This housing joins a welding robot's elbow to its rolling forearm. Datum: elbow axis is y; roll axis runs along x at z 200. Sizes in mm.

- Elbow reducer, from −y: seat y −26, pilot 113, flange 133, sixteen M5 on 123.
- Its motor, from +y: face y 18, pilot 70, four M6 on 90.
- Roll reducer, from the front: seat x 220, pilot 130, twelve M6 on 108, screwed from behind.
- Roll motor plate and belt cover: rear face x 170; motor axis z 129.
- Wire feeder: level z 76, four M6 at 96 × 56 round x −10, y 14; 150 N.
- Leads: 36 conduit in at −y, 22 bundle out at +y, both x 124, z 84.
- Stop pin: 20 across, from −y, radius 108 at 34°; 12.8 kN.
- Zero plate: y −92, x 228, two M4 38 apart.
- Zeroing pin: 6 across, from −y through the lower arm, x 92, z 8.
- Grease nipple for the elbow reducer: M6, from the rear, y −3, z 0.
- Lower arm: runs down from the elbow axis, beyond y −61, and swings ±80°.
- Peak torques 612 and 190 N m; keep it light.
- 1,000 a year.

Two drives at right angles, a belt and a cable passage have to share one light part. I cast it in A356 round one core and heat treat it, then mill it from five sides.

The elbow motor and reducer sit back to back. Their pockets leave a 13 mm wall between them, with a 40 mm bore for the input gear, so no separate adapter is needed. From this round hub a hollow box 114 mm wide rises at 40° to a barrel of 180 mm round the roll reducer. Its side walls are 8 mm.

The box is open inside, so leads turn from the conduit toward the roll axis. The belt room opens to the rear, and the twelve reducer screws are reached through it. Flat faces at x 170 take the motor plate and the cover. The stop pin sits in solid metal beside the reducer's pocket, which bulges into the hollow as a 31 mm boss, because the 8 mm wall alone would give it too short a seat.

The model, in CadQuery:

```python
"""Elbow housing."""

import math
import cadquery as cq


class Holes:
    """Round features made from one side, such as "+Z". Spots are in the other two axes; mouth and floor lie along the side's axis."""

    def __init__(self, name, how, side, spots, d, mouth, floor, through=False, lead=0):
        self.name = name
        self.how = how  # drill, tap, ream, spot (flat floor), mill or fit (finished to size)
        self.side = side
        self.spots = spots
        self.d = d
        self.mouth = mouth
        self.floor = floor
        self.through = through
        self.lead = lead  # chamfer at the mouth


class Flat:
    """A face milled to level between two corners, out of the stock that stands above it."""

    def __init__(self, name, side, low, high, level, stock=6, corner=0):
        self.name = name
        self.side = side
        self.low = low
        self.high = high
        self.level = level
        self.stock = stock
        self.corner = corner


def ring(circle, count, start=0, centre=(0, 0)):
    """Spots evenly spaced on a bolt circle."""
    return [polar(circle / 2, start + 360 * k / count, centre) for k in range(count)]


def polar(radius, angle, centre=(0, 0)):
    return centre[0] + radius * math.cos(math.radians(angle)), centre[1] + radius * math.sin(math.radians(angle))


def grid(across, along, centre=(0, 0)):
    """The four corners of a rectangle, in order round it."""
    return [(centre[0] + i * across / 2, centre[1] + j * along / 2) for i, j in ((-1, -1), (1, -1), (1, 1), (-1, 1))]


AXIS = [(0, 0)]
PITCH = {3: 0.5, 4: 0.7, 5: 0.8, 6: 1, 8: 1.25, 10: 1.5, 12: 1.75}
TAP_RUN_OUT = 2.5  # pitches of drilled hole under a blind thread
DRAFT = 1.2
STOCK = 3  # on cast faces that are machined
PRINT = 30  # how far cores reach into the sand
ELBOW_OFFSET = 200
ROLL_AXIS = (0, ELBOW_OFFSET)
PIN_D = 20
PIN_SHANK = 27
SERVO_80_PILOT, SERVO_80_CIRCLE = 70, 90
ROLL_BELT_SPAN = 71
ZERO_3 = (92, 8)  # from the elbow axis; the pin comes through the lower arm, whose own hole a screw keeps clean
ELBOW_R, ELBOW_HALF, ELBOW_WALL, STRUT_ANGLE, SHELF_Z, STRUT_TOP = 73, 57, 8, 40, 76, 156
BELT_CASE_D, BELT_CASE_BACK, BARREL_D, BARREL_BACK, BARREL_FRONT = 150, 170, 180, 207, 248
BELT_ROOM_D, BELT_ROOM_FRONT, BELT_LOBE_D = 126, 200, 68
MOTOR_4 = (0, ELBOW_OFFSET - ROLL_BELT_SPAN)
CONDUIT_SPOT = (124, 84)
CASE_3_SEAT = Holes("reducer 3 flange seat", "mill", "-Y", AXIS, 134, -ELBOW_HALF - 1, -26)
CASE_3_PILOT = Holes("reducer 3 pilot", "fit", "-Y", AXIS, 113, CASE_3_SEAT.floor, -1, lead=1)
CASE_3_TAPS = Holes("reducer 3 threads", "tap", "-Y", ring(123, 16, 11.25), 5, CASE_3_SEAT.floor, -14)
INPUT_3_WAY = Holes("input gear way", "mill", "-Y", AXIS, 40, CASE_3_PILOT.floor, 22, True)
MOTOR_3_FACE = Holes("motor 3 face", "mill", "+Y", AXIS, 116, ELBOW_HALF + 1, 18)
MOTOR_3_PILOT = Holes("motor 3 pilot", "fit", "+Y", AXIS, SERVO_80_PILOT, MOTOR_3_FACE.floor, 12, lead=0.6)
MOTOR_3_TAPS = Holes("motor 3 threads", "tap", "+Y", ring(SERVO_80_CIRCLE, 4, 45), 6, MOTOR_3_FACE.floor, 4.5)
CONDUIT_HOLE = Holes("conduit hole", "mill", "-Y", [CONDUIT_SPOT], 44, -ELBOW_HALF - 1, -ELBOW_HALF + ELBOW_WALL + 1, True)
LEAD_HOLE = Holes("motor 3 lead hole", "mill", "+Y", [CONDUIT_SPOT], 30, ELBOW_HALF + 1, ELBOW_HALF - ELBOW_WALL - 1, True)
BUFFER_3, PIN_3_BOSS = (108, 34), 31  # radius and bearing about axis 3: it meets the arm's front flank or its rear lug on a lever of 48, with 13 kN at peak torque
BUFFER_3_SEAT = Holes("buffer seat", "spot", "-Y", [polar(*BUFFER_3)], 30, -ELBOW_HALF - 1, -ELBOW_HALF + 1.5)
PIN_3_SEAT = Holes("stop pin seat", "ream", "-Y", BUFFER_3_SEAT.spots, PIN_D, BUFFER_3_SEAT.floor, BUFFER_3_SEAT.floor + PIN_SHANK + 1)
ELBOW_ZERO_HOLE = Holes("zeroing pin hole", "ream", "-Y", [ZERO_3], 6, -ELBOW_HALF, 6 - ELBOW_HALF)
NIPPLE_3_SEAT = Holes("grease nipple seat", "spot", "-X", [(-3, 0)], 12, -ELBOW_R - 1, -ELBOW_R + 2)
NIPPLE_3_TAP = Holes("grease inlet", "tap", "-X", NIPPLE_3_SEAT.spots, 6, NIPPLE_3_SEAT.floor, NIPPLE_3_SEAT.floor + 8)
NIPPLE_3_WAY = Holes("grease way", "drill", "-X", NIPPLE_3_SEAT.spots, 3, NIPPLE_3_TAP.floor, -55, True)
SHELF_FACE = Flat("feeder shelf", "+Z", (-80, -62), (58, 62), SHELF_Z)
SHELF_TAPS = Holes("feeder bracket threads", "tap", "+Z", grid(96, 56, (-10, 14)), 6, SHELF_Z, SHELF_Z - 12)
BARREL_FACE = Holes("barrel face", "mill", "+X", [ROLL_AXIS], BARREL_D + 8, BARREL_FRONT + 6, BARREL_FRONT)
CASE_4_PILOT = Holes("reducer 4 pilot", "fit", "+X", [ROLL_AXIS], 130, BARREL_FRONT, 220, lead=1)
PULLEY_WAY = Holes("pulley way", "mill", "+X", [ROLL_AXIS], 90, CASE_4_PILOT.floor, BELT_ROOM_FRONT - 1, True)
CASE_4_SEATS = Holes("reducer 4 screw seats", "spot", "-X", ring(108, 12, 15, ROLL_AXIS), 11, BELT_ROOM_FRONT - 4, BELT_ROOM_FRONT + 4)
CASE_4_HOLES = Holes("reducer 4 screw holes", "drill", "+X", CASE_4_SEATS.spots, 6.6, CASE_4_PILOT.floor, CASE_4_SEATS.floor, True)
BELT_CASE_FACES = [
    Flat("rear plate face", "-X", (-92, STRUT_TOP + 2), (92, 290), BELT_CASE_BACK, corner=10.5),
    Flat("motor plate face", "-X", (-48, 93), (48, 190), BELT_CASE_BACK, corner=10.5),
    Flat("foot of the motor plate face", "-X", (-39, 87), (39, 107), BELT_CASE_BACK, corner=5.5),
]
REAR_PLATE_SPOTS = [polar(69, angle) for angle in (-22, 34, 90, 146, 202)]
REAR_PLATE_TAPS = Holes("rear plate threads", "tap", "-X", [(y, z + ELBOW_OFFSET) for y, z in REAR_PLATE_SPOTS], 4, BELT_CASE_BACK, BELT_CASE_BACK + 10)
ROLL_PLATE_SLOTS = [(-33, -32), (33, -32), (40, 15), (-40, 15)]
ROLL_PLATE_TAPS = Holes("motor plate threads", "tap", "-X", [(y, z + MOTOR_4[1]) for y, z in ROLL_PLATE_SLOTS], 5, BELT_CASE_BACK, BELT_CASE_BACK + 12)
ZERO_4 = (228, ELBOW_OFFSET)
ZERO_4_FACE = Flat("zero pad", "-Y", (205, 165), (250, 235), -92)
ZERO_4_TAPS = Holes("zero plate threads", "tap", "-Y", ring(38, 2, 90, ZERO_4), 4, ZERO_4_FACE.level, ZERO_4_FACE.level + 8)


def way_of(side):
    return 1 if side[0] == "+" else -1


def point(side, spot, level):
    """A spot at a level along the side's axis, as x, y, z."""
    u, v = spot
    return {"X": (level, u, v), "Y": (u, level, v), "Z": (u, v, level)}[side[1]]


def at(side, spot, level):
    """The place of a piece whose z points to that side."""
    x_dir = (0, 1, 0) if side[1] == "X" else (1, 0, 0)
    return cq.Location(cq.Plane(point(side, spot, level), x_dir, point(side, (0, 0), way_of(side))))


def outline(corners):
    """A sketch through corners (u, v), each rounded by its third number."""
    points = [c[:2] for c in corners]
    sketch = cq.Sketch().polygon(points + points[:1])
    for corner in corners:
        if len(corner) > 2 and corner[2]:
            nearest = cq.selectors.NearestToPointSelector((corner[0], corner[1], 0))
            sketch = sketch.reset().vertices(nearest).fillet(corner[2])
    return sketch.reset()


def oblong(low, high, radius=0):
    return [(low[0], low[1], radius), (high[0], low[1], radius), (high[0], high[1], radius), (low[0], high[1], radius)]


def turn_cast(profile, place):
    """Revolves a cast profile (diameter, height, blend radius)."""
    sketch = outline([(p[0] / 2, *p[1:]) for p in profile])
    return cq.Workplane("XZ").placeSketch(sketch).revolve(360, (0, 0), (0, 1)).val().moved(place)


def drawn(corners, depth):
    """An outline on the parting plane XZ, drawn out with draft to y = -depth."""
    return cq.Workplane("XZ").placeSketch(outline(corners)).extrude(depth, taper=DRAFT)


def hole_profile(holes):
    """The section of one hole, from its mouth at 0 downward."""
    depth, d, lead = abs(holes.mouth - holes.floor), holes.d, holes.lead
    mouth = [(0, 0), (d + 2 * lead, 0), (d, -lead)] if lead else [(0, 0), (d, 0)]
    if holes.how in ("tap", "ream") and not holes.through:
        core, beyond = pilot_hole(holes)
        return [*mouth, (d, -depth), (core, -depth), (core, -depth - beyond), (0, -depth - beyond - core / 2 * math.tan(math.radians(20)))]
    return [*mouth, (d, -depth), (0, -depth)]


def pilot_hole(holes):
    """The drill that goes before a tap or reamer, and how much deeper it goes."""
    return (holes.d - PITCH[holes.d], TAP_RUN_OUT * PITCH[holes.d]) if holes.how == "tap" else (holes.d - 0.2, 1)


def cored(holes):
    """The diameter to which a bore is cast."""
    return round(holes.d) - 2 * STOCK


def cut(body, *features):
    """Takes holes, seats and milled faces out of a body."""
    tools = []
    for feature in features:
        side = feature.side
        if isinstance(feature, Flat):
            plane, normal = {"X": ("YZ", 1), "Y": ("XZ", -1), "Z": ("XY", 1)}[side[1]]
            tool = (
                cq.Workplane(plane, origin=point(side, (0, 0), feature.level))
                .placeSketch(outline(oblong(feature.low, feature.high, feature.corner)))
                .extrude(normal * way_of(side) * (feature.stock + 0.5))
            )
            tools += tool.solids().vals()
        else:
            section = [(d / 2, z) for d, z in hole_profile(feature)]
            tool = cq.Workplane("XZ").polyline(section).close().revolve(360, (0, 0), (0, 1)).solids().val()
            tools += [tool.moved(at(side, spot, feature.mouth)) for spot in feature.spots]
    return cq.Workplane(obj=body.val().cut(*tools)).clean()


def strut_z(x, inset=0):
    """Height of the strut's sloping front, which touches the axis 3 barrel."""
    return x * math.tan(math.radians(STRUT_ANGLE)) - (ELBOW_R - inset) / math.cos(math.radians(STRUT_ANGLE))


def elbow_casting():
    nose, shelf = BARREL_FRONT - 4, SHELF_Z + 4
    side = [(-ELBOW_R, strut_z(-ELBOW_R), ELBOW_R), (nose, strut_z(nose), 8), (nose, STRUT_TOP, 6), (BELT_CASE_BACK - 8, STRUT_TOP, 12), (62, shelf, 20), (-ELBOW_R, shelf, 6)]
    strut = drawn(side, ELBOW_HALF).faces("<Y").edges().fillet(3).mirror("XZ", union=True)
    barrel = [(0, BELT_CASE_BACK - 6), (BELT_CASE_D, BELT_CASE_BACK - 2), (BELT_CASE_D, BARREL_BACK - 1, 4), (BARREL_D, BARREL_BACK, 5), (BARREL_D, BARREL_FRONT + STOCK), (0, BARREL_FRONT + 9)]
    pad = drawn(oblong((ZERO_4[0] - 18, ZERO_4[1] - 32), (ZERO_4[0] + 18, ZERO_4[1] + 32), 5), STOCK - ZERO_4_FACE.level)
    # the foot of the zero pad is blended into the barrel
    foot = cq.selectors.BoxSelector((208, -92, 165), (248, -80, 235), boundingbox=True)
    casting = strut.union(turn_cast(barrel, at("+X", ROLL_AXIS, 0))).union(pad).edges(foot).fillet(2)

    seat, pilot, motor = map(cored, (CASE_3_SEAT, CASE_3_PILOT, MOTOR_3_FACE))
    ledge, floor, motor_floor = STOCK - CASE_3_SEAT.floor, STOCK - CASE_3_PILOT.floor, STOCK + MOTOR_3_FACE.floor
    return (
        casting
        .cut(turn_cast([(0, 60), (seat, 60), (seat - 2, ledge, 3), (pilot, ledge, 3), (pilot - 2, floor, 3), (0, floor)], at("-Y", (0, 0), 0)))
        .cut(turn_cast([(0, 60), (motor, 60), (motor - 3, motor_floor, 3), (0, motor_floor)], at("+Y", (0, 0), 0)))
    )


def elbow_core():
    """The open channel of the strut, the belt room and the seat of reducer 4"""
    back, inner = BELT_CASE_BACK - STOCK, ELBOW_HALF - ELBOW_WALL
    channel = [(54, 205, 8), (54, SHELF_Z - 2, 8), (94, SHELF_Z - 2, 8), (94, strut_z(94, ELBOW_WALL), 8), (back, strut_z(back, ELBOW_WALL), 8), (back, 205, 8)]
    boss = [(0, 0), (PIN_3_BOSS + 2, 0), (PIN_3_BOSS, PIN_SHANK + 12, 5), (0, PIN_SHANK + 12)]
    way, pilot = cored(PULLEY_WAY), cored(CASE_4_PILOT)
    ledge, end = CASE_4_PILOT.floor + STOCK, BARREL_FRONT + PRINT
    room = [(0, back - PRINT - 6), (BELT_ROOM_D, back - PRINT), (BELT_ROOM_D, BELT_ROOM_FRONT, 3), (way, BELT_ROOM_FRONT, 3), (way, ledge, 3), (pilot, ledge, 3), (pilot, end), (0, end + 6)]
    half = BELT_LOBE_D / 2
    lobe = (
        cq.Workplane("YZ", origin=(back - 10, 0, 0))
        .placeSketch(outline(oblong((-half, MOTOR_4[1] - half + 2), (half, ELBOW_OFFSET), 18)))
        .extrude(BELT_ROOM_FRONT + 8 - back)
    )
    return (
        drawn(channel, inner).faces("<Y").edges().fillet(2).mirror("XZ", union=True)
        .cut(turn_cast(boss, at("+Y", BUFFER_3_SEAT.spots[0], -ELBOW_HALF)))
        .union(turn_cast(room, at("+X", ROLL_AXIS, 0)))
        .union(lobe)
    )


result = cut(
    elbow_casting().cut(elbow_core()),
    CASE_3_SEAT, CASE_3_PILOT, CASE_3_TAPS, INPUT_3_WAY, CONDUIT_HOLE, BUFFER_3_SEAT, PIN_3_SEAT, ELBOW_ZERO_HOLE, ZERO_4_FACE, ZERO_4_TAPS,
    MOTOR_3_FACE, MOTOR_3_PILOT, MOTOR_3_TAPS, LEAD_HOLE, SHELF_FACE, SHELF_TAPS,
    BARREL_FACE, CASE_4_PILOT, PULLEY_WAY, CASE_4_HOLES,
    *BELT_CASE_FACES, CASE_4_SEATS, REAR_PLATE_TAPS, ROLL_PLATE_TAPS, NIPPLE_3_SEAT, NIPPLE_3_TAP, NIPPLE_3_WAY,
)
```
